- Shields the lower end of a vertical guide from water and garnet thrown up when an abrasive jet pierces a plate. It also clamps a soft wiper that seals against the moving slide.
- Datum: the column's back face. The column's foot is 128 mm wide and 20 mm deep, with two M6 threads 64 mm apart, 10 mm from the datum.
- The wiper is 3 mm polyurethane and lies between foot and plate. Its lip touches the slide's back, 48 mm from the datum, and has to bend as the slide runs up and down by 184 mm.
- At each screw, a steel sleeve 9 mm across and 2.5 mm long passes through the wiper.
- Sheet guards stand on both sides, 128 mm apart.
- One a machine: 60 a year.

Grit that flies up from a pierced hole would soon cut a bare polyurethane wiper. A steel plate under it takes the blast, and only the lip stays exposed.

That lip needs freedom. I end the plate 42 mm from the column's back, 6 mm short of the slide. The wiper can bend there, and steel never touches the slide.

The plate also presses the wiper flat. Its 6.6 mm holes are smaller than the 9 mm sleeves, so it seats on them, and the rubber is squeezed from 3 to 2.5 mm however hard the screws are pulled. At 2 mm thick the plate is stiff enough to press between screws 64 mm apart.

Its width of 127.6 mm leaves 0.2 mm to each side guard: it slips in between them and lets little through.

It is a flat laser blank of stainless 304, since paint would be blasted off. It is tumbled, so that no burr cuts the wiper, and passivated.

CAD program (CadQuery, mm):

```python
"""Splash plate. Clamps the wiper under the column, and takes what piercing throws up.

The column's back face, the datum, is at y = -135, and the slide lies toward -y. The underside is z = 0; the wiper lies on top.
"""

import cadquery as cq

CLEAR = {3: 3.4, 4: 4.5, 5: 5.5, 6: 6.6, 8: 9, 10: 11, 12: 13.5}
GUIDE_BLOCK = {"flange 25": (70, 84, 36, 57, 45, 8), "square 25": (48, 84, 40, 35, 35, 6), "square 15": (34, 61, 28, 26, 26, 4)}
SADDLE_Y = -135
COLUMN_W = 128
COLUMN_T = 20
COLUMN_FACE = SADDLE_Y - COLUMN_T
SLIDE_BACK = COLUMN_FACE - GUIDE_BLOCK["square 15"][2]
WAY_GUARD_T = 2
WIPER_LIP = 6
WIPER_SCREW_XS = (-32, 32)

COLUMN_MIDDLE = SADDLE_Y - COLUMN_T / 2
front = SLIDE_BACK + WIPER_LIP
t = WAY_GUARD_T
hole = CLEAR[6]

result = (
    cq.Workplane("XY")
    .center(0, (SADDLE_Y + front) / 2)
    .rect(COLUMN_W - 0.4, SADDLE_Y - front)
    .extrude(t)
    .edges("|Z")
    .fillet(1)
    .faces(">Z")
    .workplane(origin=(0, 0, 0))
    .pushPoints([(x, COLUMN_MIDDLE) for x in WIPER_SCREW_XS])
    .hole(hole)
)
```
